In a robot joint, the motor sits straight on top of a strain wave gear. This case holds the motor's stator and front bearing. Datum: top of the gear's fixed ring, z = 0, z toward the motor.

The fixed ring is 85 mm across and 10 high, its screws flush. It stands on a 97 mm seat at z = −10, which has M3 threads on a 91 mm circle at 0, 90, 180 and 275°. Stator: 85 mm outside, laminations from z = 7 to 30, end turns 3.5 mm beyond. Bearing: 37 × 7, from z = 1.5; it also takes the gear's thrust, both ways. The rotor turns inside, 59 mm across, from z = 6.5, hollowed to 48 mm round the bearing. A brake plate closes the top at z = 34.5, with four M3 on 91 at 45°.

The joint's housing, bored 97.2 mm from z = 9 to 29, should take the stator's 15 W. Eight screws with 7 mm heads must pass outside, on a 99 mm circle from 22.5°. 900 a year.

Heat and concentricity both call for one solid aluminium piece: 6061-T6, turned, so that ring skirt, bearing seat and stator bore share an axis.

The outside is 97 mm, 0.1 mm off the housing's bore, and the 6 mm wall carries the stator's heat out. Thermal paste must fill that gap: over the 25 cm² that the screws' ways leave, 15 W cost 0.6 °C through paste of 1 W/m K, but some 23 °C through air. A skirt slides over the gear's ring and stands on the seat at z = −10.

Length is tight. The laminations rest at z = 7, and a trough round the bearing goes down to z = 3, which leaves the end turns 0.5 mm. With 0.5 mm relieved over the gear ring, the floor there is 2.5 mm thick. The bearing sits in a 43 mm boss with a 3 mm wall, against a lip that touches only its outer ring. The lip stops it toward the gear only; retaining compound holds the outer ring against thrust the other way, and keeps the stator from turning in its bore.

Four through holes take long M3 screws into the seat, and four M3 threads hold the brake plate. Eight flutes, 2.75 mm deep, let the 7 mm heads pass with 0.25 mm to spare.

CAD program (FreeCAD, mm):

```python
"""Large motor case."""

import math
import FreeCAD as App
import Part
from FreeCAD import Vector

PITCH = {2: 0.4, 2.5: 0.45, 3: 0.5, 4: 0.7, 5: 0.8, 6: 1, 8: 1.25}
CLEAR = {2.5: 2.9, 3: 3.4, 4: 4.5, 5: 5.5, 6: 6.6, 8: 9}
HEAD = {2.5: (4.5, 2), 3: (5.5, 2.5), 4: (7, 3), 5: (8.5, 4), 6: (10, 5), 8: (13, 6)}  # ISO 4762: head, key
SLIDE = 0.02
LEAD = 0.5  # lead-in chamfer
WAY_PLAY = 0.25  # round a flange screw's head, on its way down from the cap's end
LIP = 1.5
SCREW_ROOM = 0.5
BOSS_WALL = 3
LEDGE = 0.7

way_start, way_slack, flute_d = 22.5, 6, 12  # the flange screws' ways
mount_circle, mount_count, mount_screw = 99, 8, 4  # the face that one link gives the next
cup_d = 62
spline_d, spline_w, spline_screw, spline_sink = 85, 10, 4, 4  # gear
case_d, floor, stator_d, stack, turns = 97, 7, 85, 23, 3.5  # motor
plate_t, plate_circle, plate_count, plate_start, plate_screw = 5, 91, 4, 45, 3
motor_angles = (0, 90, 180, 275)
ball_bore, ball_d = 25, 37  # front bearing, 6805
plate_length = 10  # screws

# the levels that follow from the sizes: z runs from the motor case's seat on the gear
trough = floor - spline_sink
ledge = trough + 0.5 + turns
top = ledge + stack + turns + 1
bearing_boss = ball_d + 2 * BOSS_WALL
way_in = (mount_circle - HEAD[mount_screw][0]) / 2 - WAY_PLAY
plate_thread = plate_length - plate_t + 1


def half_section(*corners):
    """The face of a turned piece, from corners (r, z), or (r, z, c) with a chamfer of c."""
    points = []
    for i, (r, z, *size) in enumerate(corners):
        corner = Vector(r, 0, z)
        if size:
            for r2, z2, *_ in (corners[i - 1], corners[(i + 1) % len(corners)]):
                points.append(corner + (Vector(r2, 0, z2) - corner).normalize() * size[0])
        else:
            points.append(corner)
    return Part.Face(Part.makePolygon(points + points[:1]))


def turned(section):
    return section.revolve(Vector(0, 0, 0), Vector(0, 0, 1), 360)


def annulus(bore, d, z0, z1):
    return half_section((bore / 2, z0), (d / 2, z0), (d / 2, z1), (bore / 2, z1))


def polar(r, angle, z=0):
    return Vector(r * math.cos(math.radians(angle)), r * math.sin(math.radians(angle)), z)


def angles(start, count):
    return [start + 360 * k / count for k in range(count)]


def drilled(places, d, depth):
    """Holes that go down from each place."""
    return [Part.makeCylinder(d / 2, depth, place, Vector(0, 0, -1)) for place in places]


def tapped(places, size, depth):
    """Blind threads, with the tap drill's run-out under them."""
    return drilled(places, size, depth) + drilled(places, size - PITCH[size], depth + 1.6 * PITCH[size])


def screw_ways(r, width, z0, z1):
    """Arc slots, one over each flange screw: down these the screws and their driver pass the closed gear and motor."""
    ways = []
    r0, r1 = r - width / 2, r + width / 2
    for angle in angles(way_start, mount_count):
        a0, a1 = angle - way_slack, angle + way_slack
        end0 = polar(r, a0, z0) + polar(width / 2, a0 - 90)
        end1 = polar(r, a1, z0) + polar(width / 2, a1 + 90)
        slot = Part.Wire([
            Part.Arc(polar(r0, a0, z0), polar(r0, angle, z0), polar(r0, a1, z0)).toShape(),
            Part.Arc(polar(r0, a1, z0), end1, polar(r1, a1, z0)).toShape(),
            Part.Arc(polar(r1, a1, z0), polar(r1, angle, z0), polar(r1, a0, z0)).toShape(),
            Part.Arc(polar(r1, a0, z0), end0, polar(r0, a0, z0)).toShape(),
        ])
        ways.append(Part.Face(slot).extrude(Vector(0, 0, z1 - z0)))
    return ways


def flutes(z0, z1):
    """The ways' inner side, down the outside of gear seat, motor case and brake plate."""
    return screw_ways(way_in + flute_d / 2, flute_d, z0, z1)


def motor_places(z):
    """Of the long screws outside the stator that hold the motor on the gear seat; they are spaced unevenly, so that plate, case and seat go together one way only."""
    return [polar(plate_circle / 2, angle, z) for angle in motor_angles]


def outer_race():
    """A shoulder of this bore touches a ball bearing's outer ring only."""
    return ball_d - 0.3 * (ball_d - ball_bore)


def case_section():
    """As turned. Its skirt is centred on the gear's rigid ring and stands on the gear seat."""
    seat, skirt = (ball_d + SLIDE) / 2, (spline_d + SLIDE) / 2
    return half_section(
        (outer_race() / 2, 0), (skirt, 0), (skirt, -spline_w, LEAD), (case_d / 2, -spline_w, 0.3), (case_d / 2, top, 0.3),
        (stator_d / 2, top, 0.3), (stator_d / 2, floor), (seat, floor, LEAD), (seat, LIP), (outer_race() / 2, LIP))


def head_room():
    """Bore, diameter and depth of the groove over the rigid ring and its screws."""
    return cup_d - 1, spline_d - 0.1, spline_screw - spline_sink + SCREW_ROOM


def trough_room():
    """Bore and diameter of the trough round the front bearing. Where the rigid ring's screws are sunk, winding and rotor reach down into it."""
    return bearing_boss, stator_d - 2 * LEDGE


bore, d, deep = head_room()
plate_places = [polar(plate_circle / 2, angle, top) for angle in angles(plate_start, plate_count)]

part = turned(case_section())
tools = [turned(annulus(bore, d, 0, deep)), turned(annulus(*trough_room(), trough, floor))]
tools += drilled(motor_places(top), CLEAR[plate_screw], top + spline_w)
tools += tapped(plate_places, plate_screw, plate_thread)
tools += flutes(-spline_w, top)
for tool in tools:
    part = part.cut(tool)

result = part.removeSplitter()
Part.show(result)
```
